A spring rod pulls with up to 30 kN on a robot's arm through a spherical roller bearing, held between the cheeks of a fork by a pin of 29.95 mm. The bearing's inner ring has a 35 mm bore and lies from 12 to 40 mm from the inner cheek's face, which is a 44 mm boss; a shoulder on the pin stops the ring at 40 mm. What is wanted is the piece that fills the room between pin, ring and cheek, with 0.4 mm of side play, so that the ring can be pressed on at the bench and the pin pushed through by hand at the machine; 100 a year, greased, in a dusty hall.

The ring needs a tight seat, but a pin that is tight in it would have to be forced in through the rollers. A stepped sleeve separates the two fits. The ring is pressed onto its 35.01 mm neck at the bench, and the pin slides through its 30 mm bore with 0.05 mm of play.

The neck's wall is only 2.5 mm, but it lies trapped between ring and pin and is merely squeezed: 30 kN / (30 × 27.6) = 36 MPa. It ends 0.4 mm short of the ring's far face, so the pin's shoulder meets the ring and not the neck. Beyond the ring, a 42 mm collar 11.6 mm long fills the gap to the cheek, less 0.4 mm of play.

It is turned from heat-treated 42CrMo4 bar. Bore, neck and shoulder are ground, because they set the ring's fit and squareness. A phosphate coat holds the assembly paste.

The part in CadQuery (millimetres):

```python
"""Eye spacer. z = 0 is the collar's shoulder against the ring, 12 mm from the inner cheek's face; +z points to that cheek."""

import cadquery as cq

LEAD_IN = 0.8
PRESS = 0.04
BALANCER_Y = -185
EYE_W = 50
EAR_BEARING = (35, 72, 28)
END_PLAY = 0.4
EAR_INNER = BALANCER_Y + EYE_W / 2 + 1
EAR_PIN_D = 30  # through the spacer and the fork's inner cheek

EAR_JOURNAL = (EAR_BEARING[0] + PRESS / 4) / 2
EAR_ABUTMENT = 21
SPACER_BORE = EAR_PIN_D / 2
SPACER_NECK = END_PLAY - EAR_BEARING[2]
SPACER_L = EAR_INNER - BALANCER_Y - EAR_BEARING[2] / 2 - END_PLAY
EYE_SPACER = [
    (SPACER_BORE + LEAD_IN, SPACER_NECK),
    (EAR_JOURNAL - 0.5, SPACER_NECK),
    (EAR_JOURNAL, SPACER_NECK + 1.5),
    (EAR_JOURNAL, 0),
    (EAR_ABUTMENT, 0),
    (EAR_ABUTMENT, SPACER_L - 1),
    (EAR_ABUTMENT - 1, SPACER_L),
    (SPACER_BORE, SPACER_L),
    (SPACER_BORE, SPACER_NECK + LEAD_IN),
]

result = (
    cq.Workplane("XZ")
    .polyline(EYE_SPACER)
    .close()
    .revolve(360, (0, 0, 0), (0, 1, 0))
)
```
